Moving half of a drone arm's fold joint. It joins the arm tube to the pivot and swings 90 degrees down from level. Sizes in mm; x runs outward from the pivot, z up from it.

- Pivot: 6 mm steel pin in a fork 22.6 wide, with a 0.5 friction shim on each side of this part.
- Arm tube: carbon, 35 outside, 33 bore, axis at z = 26.5, starting at x = 14.
- When level, the arm lies in a cradle of 35.6 diameter, open below. A fixed lip faces outward at x = 7.8, from z = 38 to 44.3.
- When folded, a fixed anvil faces down at z = 6.8, from x = -17.5 to -7.3.
- Loads: 75 N of lift at x = 346; when folded, 50 N on the arm's end, 355 from the pivot.
- An 8 mm loom passes through, and its 15.5 x 8 connector must be threaded past.
- Outdoors. 8,000 a year.

Lift brings 26 N m, and the fixed lip is the place to stop it. A heel on top of the ring meets it about 41 mm above the pivot, so the force is 630 N, and the tongue pulls on the pin with as much. The tongue blends into the ring with a 3 mm radius, where that pull would start a crack.

When folded, a spur 16.5 mm long swings up against the anvil. Its 4 mm land acts at 14.5 mm, which makes 1.2 kN from 50 N. That is the hardest load on the part.

The tongue is 21.6 mm wide, leaving room for both shims. A 32.8 mm spigot reaches 40 mm into the tube for bonding. The loom runs through the spigot and then between two cheeks, about 15 mm apart, where the connector passes on edge.

Glass-filled nylon suits this shape at 8,000 a year. Small cores thin the tongue's thick places, and the eye is reamed to 6.1 mm, since draft would leave it tapered.

The part in CadQuery (millimetres):

```python
"""Knuckle. x = 0 is the pivot, but z = 0 is the arm tube's axis, so the pivot lies at z = -26.5."""

import cadquery as cq

PIVOT_DROP = 26.5
TUBE_D, TUBE_BORE = 35, 33  # the arm tube's outside and bore
LUG_R = 7.5
LUG_GAP = 22.6
PIN_D = 6
SHIM_T = 0.5
SPUR_L, SPUR_LAND, SPUR_RELIEF = 16.5, 4, 0.4  # a spur under the tongue's eye folds up against the fixed anvil
EYE_R, TONGUE_W, RING_FROM, RING_TO, SPIGOT_TO, KNUCKLE_BORE = 6.8, LUG_GAP - 2 * SHIM_T, 8.6, 14, 54, 25
RING_D = TUBE_D - 0.6  # it stays clear of the cradle
CHEEK_TOP, CHEEK_T, CHEEK_TO = 11, 3.2, 19  # two cheeks tie the tongue to the ring, and the loom runs between them
BUTT_X = LUG_R + 0.3
THROAT_Z, THROAT_R = -17.6, 3  # the tongue, which lift pulls on, blends into the ring's underside
EYE_BORE, EYE_LEAD = PIN_D + 0.1, 0.6
TONGUE_CORES = ((5, -21, 1.4), (5.2, -16.1, 1.6), (-0.6, -18.2, 1.6), (-1.4, -34.1, 1.5))  # x, z, radius


def turned(profile):
    """A body of revolution from (station, radius) pairs."""
    return cq.Workplane("XZ").polyline(profile).close().revolve(360, (0, 0, 0), (1, 0, 0))


def drafted(sketch, length, draft=1.0):
    """A side view drawn out from y = 0 toward -y, narrowing as it goes, and its mirror image."""
    return cq.Workplane("XZ").placeSketch(sketch).extrude(length, taper=draft).mirror("XZ", union=True)


def knuckle_core():
    """The way for the loom: round in the spigot, and narrowed to a slot between the cheeks, which an XT60 passes on edge."""
    inner = TONGUE_W / 2 - CHEEK_T
    core = turned([(-EYE_R - 1, 0), (SPIGOT_TO + 1, 0), (SPIGOT_TO + 1, KNUCKLE_BORE / 2 + 1.8), (-EYE_R - 1, KNUCKLE_BORE / 2 - 0.3)])
    cheeks = (
        cq.Workplane("XY")
        .polyline([(-EYE_R - 1, inner - 0.1), (RING_FROM + 1.5, inner + 0.1), (CHEEK_TO, TUBE_D / 2), (-EYE_R - 1, TUBE_D / 2)])
        .close()
        .extrude(TUBE_D, both=True)
        .mirror("XZ", union=True)
    )
    return core.cut(cheeks)


def knuckle_moulding():
    spigot, tip, back = TUBE_BORE / 2 - 0.1, -PIVOT_DROP - SPUR_L, SPUR_RELIEF - EYE_R
    outline = [(-EYE_R, tip), (2 - EYE_R, tip), (RING_FROM - 0.6, -PIVOT_DROP - 3), (RING_FROM + 0.7, THROAT_Z), (RING_TO - 1.5, THROAT_Z + 1.2), (RING_TO - 1.5, CHEEK_TOP), (RING_FROM - 4, CHEEK_TOP),
               (back, -PIVOT_DROP + 5), (back, tip + SPUR_LAND + 1), (-EYE_R, tip + SPUR_LAND)]
    side = (
        cq.Sketch()
        .polygon(outline + outline[:1])
        .vertices(cq.selectors.BoxSelector((-20, -PIVOT_DROP - 6, -1), (20, -PIVOT_DROP + 6, 1)))
        .fillet(EYE_R)
        .reset()
        .vertices(cq.selectors.BoxSelector((-20, THROAT_Z - 0.1, -1), (20, THROAT_Z + 0.1, 1)))
        .fillet(THROAT_R)
        .reset()
    )
    heel = cq.Sketch().polygon([(BUTT_X, CHEEK_TOP - 1), (RING_TO, CHEEK_TOP - 1), (RING_TO, RING_D / 2), (BUTT_X, RING_D / 2), (BUTT_X, CHEEK_TOP - 1)])

    knuckle = (
        drafted(heel, TONGUE_W / 2, 0.5)
        .intersect(cq.Workplane("YZ").circle(RING_D / 2 - 0.3).extrude(RING_TO, both=True))
        .union(drafted(side, TONGUE_W / 2, 0.6))
    )
    for x, z, radius in TONGUE_CORES:
        for way in (-1, 1):
            knuckle = knuckle.cut(cq.Solid.makeCone(radius - 0.2, radius, TONGUE_W / 2, cq.Vector(x, way * 1.2, z), cq.Vector(0, way, 0)))
    knuckle = knuckle.union(
        turned([(RING_FROM - 0.3, 0), (SPIGOT_TO, 0), (SPIGOT_TO, spigot - 0.6), (SPIGOT_TO - 1.5, spigot), (RING_TO, spigot), (RING_TO, RING_D / 2),
                (RING_FROM + 1, RING_D / 2), (RING_FROM + 0.2, RING_D / 2 - 0.8)])
    ).cut(knuckle_core())
    depth = EYE_LEAD + 0.5
    for way in (-1, 1):
        knuckle = knuckle.cut(
            cq.Solid.makeCone(EYE_BORE / 2 - 0.5, EYE_BORE / 2 + EYE_LEAD, depth, cq.Vector(0, way * (TONGUE_W / 2 - depth), -PIVOT_DROP), cq.Vector(0, way, 0))
        )
    return knuckle


pin_hole = cq.Workplane("XZ").center(0, -PIVOT_DROP).circle(EYE_BORE / 2).extrude(TONGUE_W, both=True)

result = knuckle_moulding().cut(pin_hole)
```
